Cooling water must cross a pump controller from side to side and take heat from an aluminium plate 270 mm long, in which the pipe lies in a bed 9.525 mm wide with a round bottom. The housing walls have 10 mm holes in line with the bed. Outside them, compression fittings for 3/8 inch tube each swallow 12 mm, and their stop faces are 384 mm apart. Expect plant water of varying quality at 3 bar and up to 3 L/min, no passage under 5 mm, and up to 420 W of heat while the pump brakes. There must be no joint inside the housing, where the electronics are. Each controller takes two, so 3,000 a year.

A joint-free crossing means one straight length that slides in through the wall holes. It is drawn 304 tube, 9.525 mm outside, sawn to 384 mm and deburred, with no bend or thread that could leak. Such tube may come 0.13 mm over size, though, and would then jam in a bed 9.525 mm wide. The plate's designer is therefore asked to mill the bed 9.7 mm wide, with its bottom at the same height so that the pipe stays in line with the wall holes. Even the largest tube then has 0.045 mm to spare. Heat-conducting paste fills the gap. Under a pipe of nominal size it averages 0.03 mm, which at 1 W/mK costs about 3 K at 420 W.

Copper would carry heat better, but stainless copes with a wider range of water. The price in temperature is small. With half the circumference bedded in paste over 270 mm, the 1 mm wall drops about 8 K at 420 W.

That wall leaves a 7.5 mm bore, well above the 5 mm limit. At 3 L/min the water moves at 1.1 m/s. The wall is also stiff enough for a ferrule to grip and for the pipe to be pressed into its bed.

The part in FreeCAD (millimetres):

```python
"""Water pipe."""

import FreeCAD as App
import Part
from FreeCAD import Vector

PIPE_D = 9.525
PIPE_END = 192

outer = Part.makeCylinder(PIPE_D / 2, 2 * PIPE_END)
inner = Part.makeCylinder(PIPE_D / 2 - 1, 2 * PIPE_END)

result = outer.cut(inner)
Part.show(result)
```
